This is the hidden ballast of a table lamp. It needs at least 1.7 kg, as low as possible; 20,000 a year. Heights are from the table.

- Below: a 145 mm pad, 2 mm thick.
- Above: a cover with its flat underside at 36.7 mm. Inside, it leaves 108 mm across at the top, 112 mm from 2 mm lower, and 150 mm below 25 mm.
- Centre: a 17 mm threaded pipe ends at 24 mm. Its nut (22 mm hexagon, 3.2 mm thick) and washer (26 by 1 mm) pull up against the weight with 1 kN, and a socket wrench must reach them.
- Under the pipe a steel finger, 8 mm wide and 30 mm long from the axis, turns between 18.6 and 21.6 mm. Its middle position points to the rear. The weight must stop it 162 degrees either way, against 5 N m.
- Rear: a cord bushing, 10.5 mm across, reaches in to 68 mm radius at 9 mm height, with a knotted cord behind it.

Mass in little height calls for iron. Grey iron, sand cast and painted, gives 1.7 kg in this room.

About two fifths of the metal sits in a deep outer rim, 146 mm across, which is low and leaves a well for the turning finger. The well's floor is at 23.5 mm, 1.9 mm above the finger. Every hollow opens downward with draft, and so does the rear notch, 20 mm wide and 16 mm high, for bushing and cord. No core is needed.

One cast peg, 8 mm thick, stops the finger both ways. It stands opposite the cord at 25.9 mm radius, where the two 8 mm widths meet at 162 degrees. The stop load is 5 N m / 24.6 mm along the finger = 203 N, about 14 MPa in bending at the root, which has a fillet.

The pipe's hole is drilled to 17.5 mm. A 36 mm spot face at 30 mm height gives the nut a true seat and the wrench its room, and leaves 1.8 mm of pipe beyond the nut.

The part in FreeCAD (millimetres):

```python
"""Weight."""

import math

import FreeCAD as App
import Part
from FreeCAD import Vector

PIPE_CLEAR = 17.5
SHEET = 0.8
BASE_R = 76
BASE_H = 37.5
PAD_D = 145
PAD_T = 1
WEIGHT_R, WEIGHT_Z, WEIGHT_TOP, HOLLOW_Z, RIM_TOP, WELL_R, PARTING_Z = 73, 2 * PAD_T, BASE_H - SHEET, 18.5, 25, 47, 23.5
WEIGHT = [(0, WEIGHT_TOP), (54, WEIGHT_TOP, 2), (55, RIM_TOP, 3), (WEIGHT_R - 0.1, RIM_TOP, 1.2), (WEIGHT_R, PARTING_Z),
          (PAD_D / 2 - 0.1, WEIGHT_Z, 1), (64, WEIGHT_Z, 1), (63, HOLLOW_Z, 3), (WELL_R, HOLLOW_Z, 2), (WELL_R - 2, PARTING_Z, 3), (0, PARTING_Z)]
NOTCH_W, NOTCH_H, NOTCH_DRAFT = 20, 16, 5
DECK_D, DECK_Z = 36, 30  # spot face for the pipe's nut
PEG_D, PEG_DRAFT = 8, 0.2  # the finger's stop
PEG = [(0, HOLLOW_Z), (PEG_D / 2 - PEG_DRAFT, HOLLOW_Z, 0.5), (PEG_D / 2 + PEG_DRAFT / 2, PARTING_Z, 2), (PEG_D, PARTING_Z), (0, PARTING_Z + 1)]
SWING = 324  # between the stops
FINGER_W = 8
PEG_R = (PEG_D + FINGER_W) / 2 / math.sin(math.radians(180 - SWING / 2))


def section(corners):
    """The half section of a round piece."""
    points = [Vector(c[0], 0, c[1]) for c in corners]
    edges = []
    last = points[-1]
    for i, c in enumerate(corners):
        p = points[i]
        if c[2:]:
            r = c[2]
            a = (points[i - 1] - p).normalize()
            b = (points[(i + 1) % len(points)] - p).normalize()
            half = a.getAngle(b) / 2
            start = p + a * (r / math.tan(half))
            middle = p + (a + b).normalize() * (r / math.sin(half) - r)
            end = p + b * (r / math.tan(half))
            edges.append(Part.LineSegment(last, start).toShape())
            edges.append(Part.Arc(start, middle, end).toShape())
            last = end
        else:
            edges.append(Part.LineSegment(last, p).toShape())
            last = p
    return Part.Face(Part.Wire(edges))


drilled = True

weight = section(WEIGHT).revolve(Vector(0, 0, 0), Vector(0, 0, 1), 360)

# the cord and its bushing pass through this notch
notch_top = NOTCH_W / 2 - NOTCH_H * math.tan(math.radians(NOTCH_DRAFT))
notch = Part.Face(Part.makePolygon([
    Vector(-NOTCH_W / 2, 0, WEIGHT_Z),
    Vector(NOTCH_W / 2, 0, WEIGHT_Z),
    Vector(notch_top, 0, WEIGHT_Z + NOTCH_H),
    Vector(-notch_top, 0, WEIGHT_Z + NOTCH_H),
    Vector(-NOTCH_W / 2, 0, WEIGHT_Z),
])).extrude(Vector(0, BASE_R, 0))
notch = notch.makeFillet(3, [e for e in notch.Edges
                             if e.Length > BASE_R / 2 and e.CenterOfMass.z > WEIGHT_Z + NOTCH_H / 2])
weight = weight.cut(notch)

peg = section(PEG).revolve(Vector(0, 0, 0), Vector(0, 0, 1), 360)
weight = weight.fuse(peg.translated(Vector(0, -PEG_R, 0))).removeSplitter()

if drilled:
    weight = weight.cut(Part.makeCylinder(PIPE_CLEAR / 2, BASE_H))
    weight = weight.cut(Part.makeCylinder(DECK_D / 2, DECK_Z))

result = weight.removeSplitter()
Part.show(result)
```
